- Sliding ring that carries the main seal of a tanker coupler and presses it on the adapter. Heights are from the coupler's flange face, valve shut.
- Body: bore of 55 mm radius from 90 to 108.5, then a recess of 63.5 mm radius from 111 to 124.5. The joint to the 55 mm bore must be tight.
- Wave spring, 99 to 109 mm in diameter, on a ledge at 90: 750 N at 6 mm high, slack at 11.
- Rubber seal: 91.4 mm bore, 110.8 mm outside, 7.5 mm tall, with a bead round it, 113.8 mm across and 3.6 mm tall, centred at 119.5. Its front is flush at 123.5, save for a round bead, 105.2 mm across at its crest, that stands 1.3 mm proud to meet the adapter.
- The poppet's skirt and legs, 45.3 mm in radius, slide through.
- Travel: 5 mm forward, 2 mm back.
- 20 bar of solvent, 30 in a kick; 0 to 70 °C.
- Quantity: 1,500 a year.

This is a plain ring with close diameters, so it is turned from thick 6061-T6 tube, with the sliding diameters and bore in one chucking, and then anodised. No casting die is needed.

The tail is 54.9 mm in radius, 0.1 mm under its bore. An O-ring of 5 mm cord seals it. The groove floor at 50.8 mm leaves 4.2 mm, a squeeze of 16%, and at 6.7 mm wide it is 70% full, so the rubber has room to swell. With the carrier 5 mm forward, the ring's centre is still 2 mm inside the bore.

The head widens to 63.2 mm to hold the seal. A 3 mm groove grips the seal's 3.6 mm bead, so flow cannot pull it out. The step under the head stands 2 mm off the body and limits the travel back.

The bore, 45.5 mm in radius, guides the poppet's skirt with 0.2 mm of radial play. Both sliding ends have lead-in chamfers.

The part in CadQuery (millimetres):

```python
"""Seal carrier."""

import cadquery as cq

RECESS_R = 63.5
CARRIER_R = 55
THROAT_R = 45.5
FACE_Z = 123.5
CARRIER_Z, CARRIER_STEP, SEAT_R, SEAT_Z, BEAD_R, BEAD_Z, BEAD_W = 96, 113, 55, 116, 57.6, 118, 3
BIG_RING_Z = 101.5
BIG_GROOVE_R = CARRIER_R - 4.2
BIG_GROOVE_W = 6.7
CARRIER_OUTSIDE = [(CARRIER_R - 0.6, CARRIER_Z), (CARRIER_R - 0.1, CARRIER_Z + 0.5), (CARRIER_R - 0.1, CARRIER_STEP), (RECESS_R - 0.3, CARRIER_STEP),
                   (RECESS_R - 0.3, FACE_Z - 0.5), (RECESS_R - 0.8, FACE_Z)]
CARRIER_INSIDE = [(SEAT_R, FACE_Z), (SEAT_R, SEAT_Z), (THROAT_R, SEAT_Z), (THROAT_R, CARRIER_Z)]


carrier = (
    cq.Workplane("XZ")
    .polyline(CARRIER_OUTSIDE + CARRIER_INSIDE)
    .close()
    .revolve(360, (0, 0, 0), (0, 1, 0))
)

big_groove = (
    cq.Workplane("XY", origin=(0, 0, BIG_RING_Z - BIG_GROOVE_W / 2))
    .circle(BIG_GROOVE_R + 10)
    .circle(BIG_GROOVE_R)
    .extrude(BIG_GROOVE_W)
)

# holds the seal's bead
bead_groove = cq.Workplane("XY", origin=(0, 0, BEAD_Z)).circle(BEAD_R).extrude(BEAD_W)

result = carrier.cut(big_groove).cut(bead_groove)
```
